- Clamps a mains cord of 7.4 to 9.4 mm in a coupler's neck when a nut is tightened, and releases it for rewiring.
- Datum: the seat in the neck; z runs toward the nut.
- Neck bore 26.6 mm, 8 mm deep. A key at the seat, 3 mm wide and 2.7 mm high, reaches in to radius 11.8.
- The nut carries an inside cone. Tight on an 8 mm cord, it has radius 11 at z 15.5 and 7.75 at z 17.9. Four ridges on it, 0.9 mm wide and 0.5 mm high at 90 degrees, need gaps to catch in.
- A rubber seal lies round the cord inside the cage and must be squeezed as it closes.
- The cord is pulled with 80 N, away from the seat.
- Splashes, indoors. 20,000 a year.

One part has to open past 9.4 mm and close below 7.4 mm, so it needs fingers that bend a long way without breaking. PA6 does that, and it moulds in one piece.

A closed ring, 26.3 mm across and 4.5 mm high, stands on the seat; a 3.3 mm notch fits the key. Eight fingers with 1.6 mm walls rise from it and end in solid jaws. The jaws' backs match the nut's cone, so a pull on the cord wedges them tighter.

The shape is drawn closed on an 8 mm cord. Three barbs on each jaw have their tips on a 6.8 mm circle, 0.6 mm into the sheath. The mould makes the fingers 1.8 mm further out, with a 10.4 mm bore. The slits are about 2 mm wide at the root, so that 1 mm is left between the closed jaws, where the nut's ridges catch.

Bending 1.8 mm over some 11 mm strains the roots by about 3.6%. The nylon keeps part of that, so a used cage reopens only partway.

CAD program (FreeCAD, mm):

```python
"""Gland cage."""

import math
import FreeCAD as App
import Part
from FreeCAD import Vector

WALL = 1.6
NECK_BORE_R = 13.3
CORD_D = 8
KEY_W = 3
KEY_L = 3
CONE_SLOPE, FINGER_TIP = 0.75, (11, 15.5)  # the nut's cone, and where the fingers meet it
FINGERS, FINGER_SLIT, CAGE_RING, JAW_Z = 8, 1, 4.5, 14.5
CLOSING, BITE, BARBS, BARB_H = 1.8, 0.6, 3, 0.2  # the jaws close from a bore of 10.4 to 6.8 on this cord


def cone(r):
    """Height of the nut's cone above the gland's seat, at radius r."""
    return FINGER_TIP[1] + CONE_SLOPE * (FINGER_TIP[0] - r)


def face_xz(points):
    """Face in the XZ plane inside the closed outline through (x, z) points."""
    return Part.Face(Part.makePolygon([Vector(x, 0, z) for x, z in [*points, points[0]]]))


CAGE_R, BITE_R, JAW_END = NECK_BORE_R - 0.15, CORD_D / 2 - BITE, cone(6.5)
CAGE_BORE = [(CAGE_R - WALL, 0), (CAGE_R - WALL - 0.05, CAGE_RING), (CAGE_R - WALL - 0.15 - CLOSING, JAW_Z)]

gape = 0

barb, slit = (JAW_END - JAW_Z) / BARBS, lambda out: FINGER_SLIT / 2 + out * math.sin(math.pi / FINGERS)
barbs = [(BITE_R + k * BARB_H, JAW_Z + (n + k) * barb) for n in range(BARBS) for k in (0, 1)]
jaw = [FINGER_TIP, (6.5, JAW_END), *reversed(barbs), CAGE_BORE[2]]
side = [(slit(CLOSING) - 0.15, CAGE_RING), (slit(gape), JAW_Z), (slit(gape) + 0.07, JAW_END + 0.5)]

axis = Vector(0, 0, 1)
profile = face_xz(
    [(CAGE_R, 0), (CAGE_R - 0.05, CAGE_RING), *[(r + gape, z) for r, z in jaw], *reversed(CAGE_BORE[:2])]
)
# the seam of the revolution lies in a slit, so the fingers' faces stay whole
part = profile.rotated(Vector(), axis, 180 / FINGERS).revolve(Vector(), axis, 360)

slot = face_xz([*side, *[(-w, z) for w, z in reversed(side)]]).extrude(Vector(0, -(CAGE_R + 1), 0))
for k in range(FINGERS):
    part = part.cut(slot.rotated(Vector(), axis, 360 * (k + 0.5) / FINGERS))

key = Part.makeBox(5, KEY_W + 0.3, KEY_L, Vector(CAGE_R - 5 / 2, -(KEY_W + 0.3) / 2, 0))
result = part.cut(key)
Part.show(result)
```
